The last spur wheel of a toy's gearbox turns an upright 2 mm steel shaft at a third of the speed of an acetal pinion (module 0.5, 10 teeth, shift +0.3) 10.05 mm away. Measured down from the underside of a collar on the shaft, the pinion's teeth span 2.7 to 5.6 mm, and the case leaves room for the wheel from 2.4 to 5.7 mm and out to a radius of 8.5 mm; above that only a 5.2 mm hole leads up to the collar. The wheel must keep its height without other support and carry 18 N mm, or 70 N mm with the motor stalled; it runs greased, and 200,000 are needed a year.

Three to one against ten teeth means 30 teeth, with a shift of −0.3 to suit the pinion at this centre distance. The wheel comes out 15.7 mm across the tips.

I choose moulded nylon, since the pinion is acetal and unlike plastics wear better together. The teeth are 2.4 mm wide, all of them in mesh. At stall they carry 70/7.5 = 9.3 N; with a form factor of 0.33 the root stress is 9.3/(2.4 × 0.5 × 0.33) = 23 MPa, acceptable for nylon in a short overload.

A slim hub, 4.6 mm across at its top, rises through the hole in the case and stops against the collar. The collar therefore sets the wheel's height during pressing, with no gauge. The hub also makes the 1.97 mm bore 5.1 mm long, about twice the grip that the toothed disc alone would give. On a plain shaft that is still too little at stall. Once the nylon is moist and has relaxed to a modulus of about 500 MPa, the 0.03 mm of interference presses on the shaft with some 4.5 MPa; over the 4.5 mm between the lead-ins, with a friction of 0.2, this holds 4.5 × π × 2 × 4.5 × 0.2 × 1 = 25 N mm: enough for the 18 N mm of normal running, but 45 N mm short of the 70. I therefore ask the shaft's designer for a straight knurl with twelve crests, 2.1 mm across them, from 0.5 to 4.5 mm below the collar. The bore stays at 1.97 mm and covers the whole knurl, whose crests reach 0.065 mm into the nylon. I count on 0.05 mm of that, as the hub stretches a little: at stall the crests then press on the nylon with 70/(12 × 0.05 × 4 × 1) = 29 MPa, less than the 40 MPa or so at which moist nylon yields.

The model, in CadQuery:

```python
"""Output gear. z points up the shaft, and the underside of the shaft's collar is at z = 34.9."""

import math
import cadquery as cq

FINE_DRAFT = 0.6
BOSS = 4.6
SHAFT = 2
LIGHT_GRIP = 0.03
MODULE = 0.5
BACKLASH = 0.1
SHIFT = 0.3
WHEEL_TEETH = 30
GEAR_ROOF = 32.5
GEAR_LEVELS = (24.8, 27.3, 29.8)
GEAR_TOP = GEAR_ROOF - 0.3
UPRIGHT_COLLAR = (3.6, 34.9, 35.7)


def slope(degrees):
    return math.tan(math.radians(degrees))


def polar(radius, degrees):
    return radius * math.cos(math.radians(degrees)), radius * math.sin(math.radians(degrees))


def cone(start, end, d, draft):
    """A round boss along z, d across at its start, that widens by the draft toward its end."""
    return turned((0, start), (d / 2, start), (d / 2 + abs(end - start) * slope(draft), end), (0, end))


def turned(*profile):
    """A body of revolution about z through (radius, z)."""
    return cq.Workplane("XZ").polyline(profile).close().revolve(360, (0, 0), (0, 1))


def flank(teeth, shift):
    """(radius, half the tooth's angle) up an involute flank of 20 degrees, from the root to the tip."""
    pitch = MODULE * teeth / 2
    base, root, tip = pitch * math.cos(math.radians(20)), pitch - MODULE * (1.25 - shift), pitch + MODULE * (1 + shift)
    involute = lambda r: math.tan(angle := math.acos(min(base / r, 1))) - angle
    half = (MODULE * (math.pi / 2 + 2 * shift * slope(20)) - BACKLASH / 2) / (2 * pitch) + involute(pitch)
    return [(r, half - involute(r)) for r in (root + (tip - root) * k / 4 for k in range(5))]


def spur(teeth, shift, z0, z1):
    """Spur teeth about z, with a tooth on the x axis."""
    points = flank(teeth, shift)
    at = lambda k, r, angle: polar(r, 360 * k / teeth + math.degrees(angle))
    outline = cq.Workplane("XY", origin=(0, 0, z0))
    for k in range(teeth):
        rising, falling = [at(k, r, -a) for r, a in points], [at(k, r, a) for r, a in points[::-1]]
        if k > 0:
            outline = outline.lineTo(*rising[0])
        outline = outline.spline(rising).lineTo(*falling[0]).spline(falling)
    return outline.close().extrude(z1 - z0)


def bore(d, z0, z1, lead=0.3):
    """A hole along z with a lead-in at each mouth."""
    return turned((0, z0), (d / 2 + lead, z0), (d / 2, z0 + lead), (d / 2, z1 - lead), (d / 2 + lead, z1), (0, z1))


gear = (
    spur(WHEEL_TEETH, -SHIFT, GEAR_LEVELS[2], GEAR_TOP)
    .union(cone(UPRIGHT_COLLAR[1], GEAR_TOP, BOSS, FINE_DRAFT))
    .cut(bore(SHAFT - LIGHT_GRIP, GEAR_LEVELS[2], UPRIGHT_COLLAR[1]))  # the shaft's knurl, 2.1 across its crests, bites into it
)

result = gear
```
